Behind each sprung ball that holds a tool in its pot, this part closes the ball's hole, loads the spring and limits how far the ball can retreat. Depths count inward from a 12.5 mm spot face in a steel ring, where an M10 thread 8.2 mm deep begins: the spring's inner end rests at 13.85 mm and must be pushed with 36 N, and the ball's outer side, at 12.7 mm, may retreat by 2.4 mm. The spring is 11 mm long when free, has a rate of 19 N/mm and measures 8 mm outside and 5.6 mm inside; above the spot face a 12.5 mm hole in the pot is 4.4 mm deep at its middle, where the pot is round with a diameter of 61.2 mm, and nothing may stand out of it. The spring's force must come right without adjustment on 57,600 pieces a year, in coolant mist.

The spring's force has to be right on every piece without setting, so the plug is screwed home on its head instead of to a depth. For 36 N the spring must be 36 / 19 = 1.9 mm shorter than free, which is 9.1 mm. That puts its seat 4.75 mm below the spot face, and the threaded part has just this length.

A pilot of 5.2 mm diameter goes on into the spring, with 0.4 mm of play, and keeps it straight. It ends 10.3 mm below the spot face and so stops the ball after 2.4 mm.

The head is 12 mm wide and 3.8 mm high. At the middle of the pot's hole 4.25 mm would fit too, with 0.15 mm to spare. But the pot is round: 5.5 mm to each side, where the head's chamfer begins, its surface lies 30.6 - √(30.6² - 5.5²) = 0.5 mm lower, so the edge of such a head would stand out by 0.35 mm. At 3.8 mm it stays 0.1 mm inside. A 5 mm hexagon socket, 3 mm deep, takes the key.

At 57,600 a year I form it cold from C10C: the pilot is extruded, the head upset round its socket, and the thread rolled. That leaves almost no waste. It is then blackened.

Rolling can't carry the thread right up to the head, though, and the ring's thread begins at the spot face. With no room for the run-out, the plug would jam before its head is home, and each 0.1 mm that it stands off takes 1.9 N from the spring. So I ask the ring's designer for a counterbore of 10.5 mm, 3 mm deep below the spot face, and have the thread rolled to within 3 mm of the head, which is two pitches, a usual short run-out.

That leaves 4.75 - 3 = 1.75 mm of thread in the ring. If only half of it is fully formed, some 16 mm² of steel are in shear, and at 200 N/mm² they hold 3.2 kN. The spring pushes with 36 + 2.4 × 19 = 82 N at most, and the key, set to 2 N m, draws the head home with about 1 kN.

CAD program (build123d, mm):

```python
"""Detent plug. M10 plug, screwed home on its head; its pilot guides the spring and ends the ball's travel.

z = 0 is the head's outer face and z points outward, so the ring's spot face lies at z = -3.8.
The thread is rolled to within 3 mm of the head; its run-out needs a counterbore in the ring, 10.5 mm wide and 3 mm deep.
"""

import math
from build123d import *

DETENT_R = 9.5
BALL_D = 8
DETENT_SPRING = 9.1
RING_D = 54
PLUG_L = 8.55  # from the head's outer face to the spring: keeps the head's edge inside the round pot
PILOT_D = 5.2
PLUG_HEAD, PLUG_SEAT, PLUG_SOCKET = 12, 0.8, (5, 3)  # a plug's head stops on a spot face in the ring; its socket's flats and depth


def polar(r, angle, about=(0, 0)):
    return about[0] + r * math.cos(math.radians(angle)), about[1] + r * math.sin(math.radians(angle))


BALL_SEAT, BALL_TRAVEL = 2.85, 2.4  # from the ball's centre to its spring; how far the ball may retreat, of which the tool's pull stud takes 2
PLUG_AT = Pos(0, 0, BALL_SEAT + DETENT_SPRING + PLUG_L)
PLUG_HEAD_H = DETENT_R + PLUG_AT.position.Z - RING_D / 2 + PLUG_SEAT
CUT = Mode.SUBTRACT
FACING = Plane.XZ  # sketches in x and z, as seen from the front


def outline(points, radius=0):
    """A sketch through corners (u, v) or (u, v, radius)."""
    with BuildSketch(mode=Mode.PRIVATE) as sketch:
        with BuildLine():
            Polyline(*[p[:2] for p in points], close=True)
        make_face()
        for p in points:
            if r := p[2] if len(p) > 2 else radius:
                fillet(sketch.vertices().sort_by_distance((*p[:2], 0))[0], r)
    return sketch.sketch


def hexagon(flats):
    return outline([polar(flats / math.sqrt(3), 60 * k) for k in range(6)])


def slab(sketch, start, end, plane=Plane.XY, mode=Mode.ADD):
    """Extrudes a sketch between two values of z, or of y on FACING."""
    way = Vector(*[abs(v) for v in plane.z_dir])
    extrude(Pos(way * start) * (plane * sketch), end - start, dir=way, mode=mode)


def turned(points, mode=Mode.ADD, at=Pos()):
    """Revolves an outline of (diameter, z) about z."""
    revolve(at * (FACING * outline([(p[0] / 2, *p[1:]) for p in points])), Axis.Z.located(at), mode=mode)


def stepped(start, steps, lead=0.5):
    """A shaft from z = start through steps of (diameter, z where it ends), both ends chamfered."""
    points, z = [], start
    for d, end in steps:
        points, z = points + [(d, z), (d, end)], end
    first, last = steps[0][0], steps[-1][0]
    turned([(0, start), (first - 2 * lead, start), (first, start + lead), *points[1:-1], (last, z - lead), (last - 2 * lead, z), (0, z)])


with BuildPart() as plug:
    stepped(BALL_D / 2 + BALL_TRAVEL - PLUG_AT.position.Z, [(PILOT_D, -PLUG_L), (10, -PLUG_HEAD_H), (PLUG_HEAD, 0)])
    slab(hexagon(PLUG_SOCKET[0]), -PLUG_SOCKET[1], 0, mode=CUT)

result = plug.part
```
